On a toy coupe that folds into a robot, the rear bumper swings 100° down and forward to become the robot's chest. Coordinates: x from the centre line, y forward from the rear axle, z above ground.

Requirements:

- It turns about an axis along x at y = −12.4, z = 23.7, on a bracket. The bracket's ears are 3 mm thick and have 2.5 mm holes at x = ±21.8, z = 23.7; their rear faces are at y = −29.5. Its middle reaches back to y = −37.6.
- The robot's head, 19.2 mm wide, lies behind the axis and reaches 23 mm from it. The bumper must pass over it.
- Fully swung, it stops on the torso. The spot that touches is, in the car, at x = 0, y = −22.4, z = 7.7, facing forward.
- Rear wheels: 34 mm across, from x = ±29 to ±41, axle at z = 17.
- The deck above, within x = ±17, has its rim at z = 33.3 at y = −33 and z = 28.6 at y = −43.
- The side panels end at y = −15.2. They and the rear wheels move 20.5 mm outward with the arms before the bumper swings.
- It must look like a car's tail and like a chest, and take a 10 N push on its stop.
- Yearly need: 200,000.

One curved shell serves as tail and chest, so its lamps and emblem are moulded as relief on the outside. I choose ABS, 1.7 mm thick, because this panel is pushed by the fingers at every conversion.

The head decides the top edge. A collar is cut down to about z = 23 at the middle and rises to either side, so the shell swings past the head. The wheel arches have a radius of 19.2 mm, which leaves 2.2 mm round the tyres.

Two 4.6 mm bosses reach forward to the bracket's ears and take tapping screws, 5 mm deep. A third post, 4.2 mm across and cored out, ends at the stop spot. The torso then meets a post made for it and not the thin lower edge.

All of this is drawn along y: bosses, arches, collar and the two notches in the skirt. The mould opens to the rear and needs no slide.

The model, in FreeCAD:

```python
"""Bumper."""

import math
import FreeCAD as App
import Part
from FreeCAD import Vector

DRAFT = math.tan(math.radians(1))
BUMPER_WALL = 1.7
PLAY = 0.05                                     # at a stop
FAR = 200
SCREW_L = 8
PILOT_D = 1.8
BOSS_D = 4.6
WHEEL_R = 17
ARCH_LIP = 2.6
RELIEF = 0.45
LINE = 0.3
BUMPER_ROWS = [
    (0, (33, -6), (31, -19.5), (25, -25.5), (12, -31.4), (0, -33)),
    (8, (37.5, -6), (35, -22), (29, -29.8), (13, -36.2), (0, -38)),
    (15, (39.4, -6), (36.8, -23.5), (30.6, -32.4), (13.4, -38.6), (0, -40.4)),
    (23, (39.8, -6), (37.2, -24), (30.8, -34.2), (13.6, -40.6), (0, -42.4)),
    (33, (38, -6), (35, -26), (29.8, -35.4), (13.6, -41.6), (0, -43.4)),
    (44, (32.5, -6), (30.6, -26.5), (27, -35.8), (13.6, -41.6), (0, -43.4))]
BUMPER_BLENDS = [6, 1.8, 6, 6]
SHOULDER_ROWS = [(-48, (44, 24), (30, 21.2), (13, 17.6), (0, 16.6)), (-35, (44, 36), (30, 33.2), (13, 29.8), (0, 28.8)), (-24, (44, 44), (30, 42), (13, 38.6), (0, 37.6)), (-4, (44, 56), (30, 54), (13, 51), (0, 50))]
BUMPER_RIM = [(-FAR, -3), (-17.5, 3.55, 3), (-13.8, 7.4, 3), (-17.6, 24), (-25.6, 40.2, 3), (-FAR, 50)]
BUMPER_ARCH, SHOULDER_R = 19.2, 2.5
COLLAR = [(0, 23), (4, 22.2), (9.5, 22.6), (13.4, 24.6), (15.6, 29), (19.6, 35), (29.4, 40.4), (29.4, 50)]
LAMP_DISH = [(13.6, 22.6, 1), (28.8, 31.2, 1), (29.4, 14, 2.5), (13, 9, 1)]
DISH_PLANE, DISH_DEPTH = ((21, -36.6, 19), (0.34, -0.92, -0.2)), 0.75
LAMP_FRAME = [(15, 22.2, 0.4), (27.8, 29.4, 0.6), (27.5, 23.5, 0.6), (20.3, 17.3), (18.4, 13), (14, 11.2, 0.4)]
LAMP = [(15.8, 21.9, 0.4), (27, 28.3, 0.4), (26.7, 24, 0.4), (19.6, 18, 1), (17.7, 13.7, 0.6), (14.6, 12.1, 0.3)]
EMBLEM = [(0, 17.5), (5.6, 18.4), (12.4, 20.6), (12.2, 16.2), (11.2, 15.8), (11, 13.4), (7.2, 10.6), (3.6, 8.4), (3.2, 5.4), (0, 5.2)]
EMBLEM_FEATHERS = [(0, 17), (5.8, 18), (12, 20), (11.8, 16.6), (8, 15), (7.6, 11.6), (0, 10)]
EMBLEM_Z, EMBLEM_RING, EMBLEM_EYE = 13.2, 13.4, 10
REFLECTOR = [(28.6, 9.6), (28, 7.6), (21, 6.4), (20, 7.2)]
SKIRT_NOTCH = [(11, 0), (12.4, 4.6), (17, 4.6), (19, 0)]
SHOULDER, SPINE_TILT = (-5, 25), 10
TORSO_D = 10
CHEST_PIVOT = -7.5
CHEST_STOP = 16
BRACKET_T = 3
BRACKET_SCREW = 21.8
BRACKET_SEAT = -17.1


def in_car(y, z):
    """Car lines of a point of the torso."""
    c, s = math.cos(math.radians(SPINE_TILT)), math.sin(math.radians(SPINE_TILT))
    return SHOULDER[0] + y * c - z * s, SHOULDER[1] + y * s + z * c


CHEST = in_car(CHEST_PIVOT, 0)


def spot(axis, s, a, b):
    return Vector(*{"x": (s, a, b), "y": (a, s, b), "z": (a, b, s)}[axis])


def both_sides(half):
    """A half outline, followed by its mirror image in a = 0."""
    return [*half, *((-p[0], *p[1:]) for p in reversed(half) if p[0])]


def corners(points):
    """For each corner: its place, the ways in and out, the step that sets it 1 mm inward, and the tangent of half its turn."""
    p = [Vector(q[0], q[1], 0) for q in points]
    hand = math.copysign(1, sum(a.cross(b).z for a, b in zip(p, p[1:] + p[:1])))
    for before, here, after in zip(p[-1:] + p, p, p[1:] + p[:1]):
        u, v = (here - before).normalize(), (after - here).normalize()
        yield here, u, v, Vector(0, 0, hand).cross(u + v) / (1 + u.dot(v)), hand * u.cross(v).z / (1 + u.dot(v))


def outline(axis, s, points, inset=0):
    """A closed outline through corners (a, b) or (a, b, radius), set in by inset."""
    ends, edges = [], []
    for point, (here, u, v, inward, turn) in zip(points, corners(points)):
        if abs(turn) < 1e-9:
            continue
        r = max(point[2] - math.copysign(1, turn) * inset, 0.1) if len(point) > 2 and point[2] else 0
        here = here + inward * inset
        start, end = here - u * (r * abs(turn)), here + v * (r * abs(turn))
        chord = (start + end) * 0.5
        middle = chord + (here - chord) * (1 / (1 + math.hypot(1, turn)))
        ends.append([spot(axis, s, q.x, q.y) for q in (start, middle, end)])
    for (start, middle, end), (following, _, _) in zip(ends, ends[1:] + ends[:1]):
        if (end - start).Length > 1e-6:
            edges.append(Part.Arc(start, middle, end).toShape())
        edges.append(Part.makeLine(end, following))
    return Part.Wire(edges)


def prism(axis, points, *levels):
    """An outline carried along the axis through levels: s, or (s, inset) for draft and chamfers."""
    if len(levels) == 2 and not any(isinstance(level, tuple) for level in levels):
        return Part.Face(outline(axis, levels[0], points)).extrude(spot(axis, levels[1] - levels[0], 0, 0))
    levels = [level if isinstance(level, tuple) else (level, 0) for level in levels]
    return Part.makeLoft([outline(axis, s, points, inset) for s, inset in levels], True, True)


def turned(axis, centre, *profile):
    """A round body about centre, through (diameter, s)."""
    points = [spot(axis, s, centre[0] + d / 2, centre[1]) for d, s in [(0, profile[0][1]), *profile, (0, profile[-1][1])]]
    return Part.Face(Part.makePolygon(points + points[:1])).revolve(points[0], spot(axis, 1, 0, 0), 360)


def rod(axis, centre, d, start, end):
    return turned(axis, centre, (d, start), (d, end))


def cone(axis, centre, d, start, end):
    """A boss or core pin that is d across at start and drafted toward end."""
    return turned(axis, centre, (d, start), (d - 2 * DRAFT * abs(end - start), end))


def between(rows, s):
    """The points of a table of sections at station s, and how fast they move, on smooth curves through its rows."""
    k = min(max(sum(row[0] <= s for row in rows) - 1, 0), len(rows) - 2)
    chord = lambda i, j: (Vector(*rows[i + 1][j]) - Vector(*rows[i][j])) / (rows[i + 1][0] - rows[i][0])
    slope = lambda i, j: (chord(max(i - 1, 0), j) + chord(min(i, len(rows) - 2), j)) / 2
    h = rows[k + 1][0] - rows[k][0]
    t = (s - rows[k][0]) / h
    for j in range(1, len(rows[0])):
        p, q, c = slope(k, j), slope(k + 1, j), chord(k, j)
        u, v = c * 3 - p * 2 - q, p + q - c * 2
        yield Vector(*rows[k][j]) + (p + u * t + v * (t * t)) * (t * h), p + u * (2 * t) + v * (3 * t * t)


def hull(axis, rows, blends, back, wall=0, count=11):
    """A sculpted body, lofted through rows (s, point, point, ...) and their mirror image in a = 0. Each inner corner is
    blended over its length in blends; back closes the sections; wall sets the skin in (or out, if negative)."""
    rows, blends = [(row[0], *both_sides(row[1:])) for row in rows], [*blends, *blends[-2::-1]]
    sections = []
    for i in range(count):
        s = rows[0][0] + (rows[-1][0] - rows[0][0]) * i / (count - 1)
        points, rates = zip(*between(rows, s))
        skin, lengths = [], []
        for k, ((here, u, v, inward, turn), rate) in enumerate(zip(corners([*((p.x, p.y) for p in points), *back]), rates)):
            if k in (0, len(points) - 1):
                way = u if k else v
                inward = (inward - way * inward.dot(way)).normalize()
            else:
                lengths.append(max(blends[k - 1] - wall * turn, 0.3 * blends[k - 1]))
            place = here + inward * (wall * math.hypot(1, rate.dot(Vector(inward).normalize())))
            skin.append(spot(axis, s, place.x, place.y))
        edges, start = [], skin[0]
        for before, here, after, length in zip(skin, skin[1:], skin[2:], lengths):
            a, b = [here + (q - here) * (0.47 * math.tanh(length / 0.47 / (q - here).Length)) for q in (before, after)]
            blend = Part.BezierCurve()
            blend.setPoles([a, here, b])
            edges += [Part.makeLine(start, a), blend.toShape()]
            start = b
        rest = [start, skin[-1], *(spot(axis, s, *p) for p in back), skin[0]]
        sections.append(Part.Wire(edges + [Part.makeLine(p, q) for p, q in zip(rest, rest[1:])]))
    return Part.makeLoft(sections, True, False, False, 8)


def rounded(shape, r, where):
    """A body with a fillet on each crease whose middle satisfies where."""
    body, creases = shape.Solids[0], []
    for edge in body.Edges:
        if edge.Length < 1e-6:
            continue
        middle = edge.valueAt(edge.getParameterByLength(edge.Length / 2))
        if where(middle):
            normals = [face.normalAt(*face.Surface.parameter(middle)) for face in body.ancestorsOfType(edge, Part.Face)]
            if math.degrees(normals[0].getAngle(normals[-1])) > 25:
                creases.append(edge)
    return body.makeFillet(r, creases)


def opposite(shape):
    return shape.mirror(Vector(0, 0, 0), Vector(1, 0, 0))


def pair(*shapes):
    return [*shapes, *map(opposite, shapes)]


def arch(y, r):
    return rod("x", (y, WHEEL_R), 2 * r, -FAR, FAR)


def cone_through(axis, centre, r, start, end):
    """An opening of radius r at end, drafted wider toward start."""
    return cone(axis, centre, 2 * (r + DRAFT * abs(end - start)), start, end)


def boss(axis, centre, root, face, d=BOSS_D):
    """A boss that is d across at its face."""
    return turned(axis, centre, (d + 1.2 * DRAFT * abs(face - root), root), (d, face))


def pilot(axis, centre, mouth, end):
    """The drafted hole in which a screw cuts its thread."""
    way = math.copysign(1, end - mouth)
    return turned(axis, centre, (PILOT_D + 0.8, mouth - way * 0.1), (PILOT_D + 0.05, mouth + way * 0.3), (PILOT_D + 0.05 - 1.2 * DRAFT * abs(end - mouth), end))


def bumper_skin(wall):
    return hull("z", BUMPER_ROWS, BUMPER_BLENDS, [(-30, 0), (30, 0)], wall)


def shoulder_skin(wall):
    return hull("y", SHOULDER_ROWS, [6, 6, 6], [(-44, -5), (44, -5)], wall, count=7)


def bumper_body(wall):
    return bumper_skin(wall).common(shoulder_skin(wall))


def bumper_openings():
    """Wheel arches, the collar through which the head rises, and two notches in the skirt."""
    return [arch(0, BUMPER_ARCH), prism("y", both_sides(COLLAR), (-48, 0.15), (-10, -0.5)), *pair(prism("y", SKIRT_NOTCH, (-48, 0.15), (-10, -0.5)))]


def lamp_dish():
    """The hollow round a tail lamp, with sloping sides."""
    origin, normal = Vector(*DISH_PLANE[0]), Vector(*DISH_PLANE[1])
    plane = App.Placement(origin, App.Rotation(Vector(0, 0, 1), normal))
    points = []
    for x, z, r in LAMP_DISH:
        y = origin.y - (normal.x * (x - origin.x) + normal.z * (z - origin.z)) / normal.y
        p = plane.inverse().multVec(Vector(x, y, z))
        points.append((p.x, p.y, r + 1.6))
    return prism("z", points, (-2, 2), (2.4, -2)).transformed(plane.toMatrix())


def make_bumper():
    rear = lambda points: prism("y", points, -50, -20)
    bumper = rounded(bumper_body(0), SHOULDER_R, lambda p: p.y < -8 and 15 < p.z < 43)
    skirt = prism("x", [(-FAR, 1), (0, 1), (0, 6.4), (-FAR, 2)], -45, 45)
    lip = rod("x", (0, WHEEL_R), 2 * (BUMPER_ARCH + ARCH_LIP), -45, 45).fuse(skirt)
    bumper = bumper.fuse(lip.common(bumper_skin(-RELIEF)))
    bumper = bumper.cut(pair(lamp_dish().cut(bumper_skin(DISH_DEPTH)), rear(REFLECTOR).cut(bumper_skin(RELIEF))))
    bumper = bumper.fuse(pair(rear(LAMP_FRAME).common(bumper_skin(LINE))))
    bumper = bumper.fuse(pair(rear(LAMP).common(bumper_skin(-LINE))))
    bumper = bumper.fuse(rear(both_sides(EMBLEM)).common(bumper_skin(-0.9)))
    bumper = bumper.fuse(rear(both_sides(EMBLEM_FEATHERS)).common(bumper_skin(-1.3)))
    bumper = bumper.fuse(cone("y", (0, EMBLEM_Z), EMBLEM_RING, -30, -50).common(bumper_skin(-1.7)))
    bumper = bumper.cut(cone_through("y", (0, EMBLEM_Z), EMBLEM_EYE / 2, -50, -35).cut(bumper_skin(0.5)))
    bumper = bumper.cut(bumper_body(BUMPER_WALL))
    bumper = bumper.common(prism("x", BUMPER_RIM, -50, 50))
    bumper = bumper.cut(bumper_openings())
    seat, stop, stop_face = CHEST[0] + BRACKET_SEAT, (0, CHEST[1] - CHEST_STOP), CHEST[0] - TORSO_D - PLAY
    skin = bumper_skin(1.2)
    bumper = bumper.fuse([post.common(skin) for post in (*pair(boss("y", (BRACKET_SCREW, CHEST[1]), -42, seat)), boss("y", stop, -42, stop_face, 4.2))])
    bumper = bumper.cut(cone("y", stop, 2.2, stop_face, -35))
    bumper = bumper.cut(pair(pilot("y", (BRACKET_SCREW, CHEST[1]), seat, seat - (SCREW_L - BRACKET_T) - 0.8)))
    return bumper.removeSplitter()


result = make_bumper()
Part.show(result)
```
